A lift mast is closed at the rear by a long cover strip, 133 mm wide, with an 11.5 mm slot on each side in which the carriage's arms travel. The part wanted holds the strip's lower end and blocks the foot of both slots against fingers. From the mast's centreline and the top of its foot plate: two M6 screws come through the strip at ±40, height 19; the strip's upper screws sit at height 1952; the mast's lips begin at ±78; and the arms come down to height 47. Someone may lean on the strip with 200 N. Make 300 a year, for indoor use.

Both jobs can be done by one flat plate that stands on the foot plate behind the strip. It is laser cut from 8 mm S235, thick enough to give the M6 screws a full thread without nuts, which nobody could reach inside the closed mast.

It is 148 wide, so it runs past the strip's edges and across most of each slot, and leaves 4 to the mast's lips, too little for a finger. At 39 high it stays 8 below the arms at their lowest.

Someone who leans on the strip presses it against the plate's top edge, 39 up, and bends it over that edge. At worst, with the strip clamped there and hinged at its upper screws, 1913 higher, the plate's welded foot bears (0.19 x 200 x 1913 + 200 x 39)/(148 x 8²/6) = 51 MPa, and S235 yields at 235. Strength therefore decides nothing here; the thread sets the thickness.

CAD program (OpenSCAD, mm):

```openscad
// Strip tab. Holds the strip's foot, and shuts the slots beside it to fingers.
// x runs across from the mast's centreline, and y is the height above the ground: the foot plate's top is at y = 253

$fn = 96;

plate = 10;
web = 8;
deck_z = 235;
deck_top = deck_z + plate;
mast_lip = 78;
mast_z = deck_top + web;
cap_rear_y = [-100, -40, 40, 100];
strip_foot_z = mast_z + 19;

// Round holes, to be cut from a sketch.
module holes(places, d) {
    for (p = places)
        translate(p) circle(d = d);
}

// A rectangle between its edges.
module panel(x0, x1, y0, y1) {
    translate([x0, y0]) square([x1 - x0, y1 - y0]);
}

linear_extrude(web)
    difference() {
        panel(-mast_lip + 4, mast_lip - 4, mast_z, strip_foot_z + 20);
        holes([for (i = [1, 2]) [cap_rear_y[i], strip_foot_z]], 6);
    }
```
